Six supports a year are needed, each to hold one tilted dew-collecting unit above a level sheet floor on a desert rover. Put the datum on the floor under the middle of the unit's cold plate, with x toward the low side. The unit's finned underside, 96 mm square, falls at 27 degrees through x = −8.6, height 39.1 mm; it has four M3 studs on a 71.5 mm square. An 80 × 80 × 10 mm fan hangs on the same studs beneath the support and must draw air down through it. Two M4 screws come up through the floor at x = 19.8, 28 mm apart. A water gutter begins at x = 36.5 and must be kept from the fan's warm air. That air leaves by vents in the floor, about x = −2, and in the floor's edge, which turns up at 60 degrees from x = −19. The unit's upper edge, 48 mm up the slope from the middle of the cold plate, may be knocked with 50 N square to the plate.

I fold foot, riser and sloping seat from one piece of 2 mm 5052 aluminium, cut by laser. The riser stands on the low side, with its outer face at x = 34, so it doubles as a screen between the fan's warm air and the gutter. For that it is 78 mm wide: at the foot's 56 mm, the fan's 76 mm window would lie open toward the gutter by 10 mm at either side. It can't grow much more, since the gutter's screw bosses stand 1.5 mm beyond its ends on the middle support. A relief slit at each end of the foot's bend, 2 mm wide and 5 mm high, lets the riser run straight down beside the foot to 1 mm above the floor; only the slits and that gap stay open in front of the window. The foot stays 56 mm wide, so that the fan's nuts can be reached. The other three sides stay open for that air to reach the vents.

The seat is 82 × 86 mm with a 76 mm window for the fan. The window leaves little metal, but the stiff finned block is clamped over it by the four studs. The riser is 78 mm wide and the foot 56 mm.

The foot turns back under the seat, and its two 5.4 mm holes take clinch nuts, since the fan hides them from above. A 50 N knock has a lever of about 91 mm to that screw line: 4.5 N m over 45 × 2 mm of metal is 150 MPa. Yield is about 160, so this is the part's weak section.

CAD program (CadQuery, mm):

```python
"""Stand A. Foot, riser and sloping seat under one condenser unit; the fan draws through the seat's window, and the riser keeps its warm air off the gutter"""

from math import cos, radians, sin, tan
import cadquery as cq

SHEET = 2  # most brackets; every inside bend radius is one thickness
CLEAR = {3: 3.4, 4: 4.5, 5: 5.5}  # clearance holes by screw size
CLINCH_HOLE = 5.4
SINK_HIGH = 12
SPACER = (6, 3.2, 5)
COLD_GAP = SPACER[2]
STACK = SHEET + COLD_GAP + SINK_HIGH
ROW_Z, TILT = 317, 27
STAND_WIDE, SEAT, STAND_WINDOW, STAND_KNEE, STAND_FOOT, STAND_BOLTS = 56, (82, 86), 76, 47, 21, (13, 14)
SCREEN_WIDE, SCREEN_GAP, SLIT = 78, 1, (2, 5)  # the riser's width, its gap above the floor, and width and height of the slits beside the foot's bend
FAN_HOLES = 71.5
CARRIER_Z = 261
SIDES = (-1, 1)


def polar(radius, angle, centre=(0, 0)):
    return (centre[0] + radius * cos(radians(angle)), centre[1] + radius * sin(radians(angle)))


# Middle of the seat and the knee, from the point of the carrier that lies under the cold plate's centre.
middle = polar(-STACK - SHEET / 2, 90 - TILT, (0, ROW_Z - CARRIER_Z))
knee = polar(STAND_KNEE, -TILT, middle)
seat = cq.Plane(
    origin=(middle[0], 0, middle[1]),
    xDir=(cos(radians(TILT)), 0, -sin(radians(TILT))),
    normal=(sin(radians(TILT)), 0, cos(radians(TILT))),
)
long, wide, neck, screen = SEAT[0] / 2, SEAT[1] / 2, STAND_WIDE / 2, SCREEN_WIDE / 2

# Section of the folded sheet, sharp at first, then bent
half = SHEET / 2
mitre = half * tan(radians((90 - TILT) / 2))
seat_end = polar(-long, -TILT, middle)
foot_end = knee[0] - STAND_FOOT
knee_outside = (knee[0] + half, knee[1] + mitre)
knee_inside = (knee[0] - half, knee[1] - mitre)
heel_outside = (knee[0] + half, 0)
heel_inside = (knee[0] - half, SHEET)
stand = (
    cq.Workplane("XZ", origin=(0, wide, 0))
    .polyline([
        polar(half, 90 - TILT, seat_end),
        knee_outside,
        heel_outside,
        (foot_end, 0),
        (foot_end, SHEET),
        heel_inside,
        knee_inside,
        polar(-half, 90 - TILT, seat_end),
    ])
    .close()
    .extrude(2 * wide)
)
for (x, z), radius in (
    (knee_outside, 2 * SHEET),
    (heel_outside, 2 * SHEET),
    (knee_inside, SHEET),
    (heel_inside, SHEET),
):
    stand = stand.edges(cq.selectors.NearestToPointSelector((x, 0, z))).fillet(radius)

# Seat: its narrowing towards the knee, the window and the fan's screws
narrowing = (
    cq.Workplane(seat)
    .polyline([(long, wide), (long + 3, screen), (2 * long, screen), (2 * long, wide)])
    .close()
    .extrude(SHEET, both=True)
    .mirror("XZ", union=True)
)
window = cq.Workplane(seat).circle(STAND_WINDOW / 2).extrude(SHEET, both=True)
fan_holes = (
    cq.Workplane(seat)
    .rarray(FAN_HOLES, FAN_HOLES, 2, 2)
    .circle(CLEAR[3] / 2)
    .extrude(SHEET, both=True)
)
stand = stand.cut(narrowing).cut(window).cut(fan_holes)

for edge_y, high in ((screen, knee[1]), (neck, SLIT[1])):  # beside the riser, then beside the foot and its bend
    stand = stand.cut(
        cq.Workplane("XY")
        .pushPoints([(knee[0] - STAND_FOOT / 2, k * (wide + edge_y) / 2) for k in SIDES])
        .box(STAND_FOOT + 2 * SHEET, wide - edge_y, high, centered=(True, True, False))
    )

# Corners of the seat and the foot
stand = (
    stand.edges()
    .filter(
        lambda edge: abs(edge.Length() - SHEET) < 0.01
        and (abs(edge.Center().y) > wide - 0.1 or edge.Center().z < SHEET)
    )
    .fillet(4)
)

# beyond the slits the riser runs straight down
stand = stand.union(
    cq.Workplane("XY", origin=(0, 0, SCREEN_GAP))
    .pushPoints([(knee[0], k * (screen + neck + SLIT[0]) / 2) for k in SIDES])
    .box(SHEET, screen - neck - SLIT[0], SLIT[1] - SCREEN_GAP, centered=(True, True, False))
)

stand_bolts = [(knee[0] - STAND_BOLTS[0], k * STAND_BOLTS[1]) for k in SIDES]
stand = stand.cut(cq.Workplane("XY").pushPoints(stand_bolts).circle(CLINCH_HOLE / 2).extrude(SHEET))

result = stand
```
